On the tail of a motor shaft, a nut clamps the resolver's rotor and the brake hub in one row. Something has to pass the clamping force between those two, through the middle of the brake.

Measured from the hub's rear face, the resolver's rotor begins at 31.8 mm. That face has a 10 mm bore, chamfered 0.3, and a 3 mm wide keyway reaching 6.4 mm from the axis. The rotor's face is 20 mm across, with a 9.5 mm bore, also chamfered 0.3, and a 3 mm wide keyway reaching 6.15 mm. The shaft seat is 9.98 mm and magnetic. The brake's magnet and armature have a 13 mm bore and stand still while the shaft turns at 5000 rpm. An M8 nut at 5 N m gives about 3 kN. The resolver reads angle, so its rotor must sit square, and stray flux from the brake into the shaft is unwelcome. One per motor, 1,000 a year.

The room is a ring between 9.98 and 13 mm, and part of it must stay air. A plain tube with a 10 mm bore and 12 mm outside runs 0.5 mm clear of the brake.

The weak place is its end on the hub: edges broken by 0.15 mm, the hub's chamfer and its keyway leave about 17.6 mm² in contact, so 3.1 kN makes 176 MPa. Stainless 303 bears that. The steel is also hardly magnetic, which keeps 1.5 mm of poor path between the brake's iron and the shaft.

It is turned from bar, reamed so that it slides on without rocking, and cut to 31.8 mm. Facing both ends square to the bore keeps the resolver true when the nut is drawn down.

CAD program (CadQuery, mm):

```python
"""Resolver spacer."""

import cadquery as cq

BRAKE_SEAT_D = 10
SPACER_EDGE = 0.15
BRAKE_HUB_AT, BRAKE_HUB_L = 92.2, 8
BRAKE_HUB_END = BRAKE_HUB_AT + BRAKE_HUB_L
CARRIER_AT = 141
CARRIER_T = 6.5
CARRIER_SEAT = 1.5
RESOLVER_RIM = 2
RESOLVER_L = 16
RESOLVER_END = CARRIER_AT + CARRIER_T - CARRIER_SEAT + RESOLVER_RIM  # the resolver's rear face; this and the _AT sizes are measured from the motor's mounting face
RESOLVER_AT = RESOLVER_END - RESOLVER_L
RESOLVER_SPACER_D = 12
bore = BRAKE_SEAT_D
outside = RESOLVER_SPACER_D
length = RESOLVER_AT - BRAKE_HUB_END
edge = SPACER_EDGE

result = (
    cq.Workplane("XY")
    .circle(outside / 2)
    .circle(bore / 2)
    .extrude(length)
    .edges("%CIRCLE")
    .chamfer(edge)
)
```
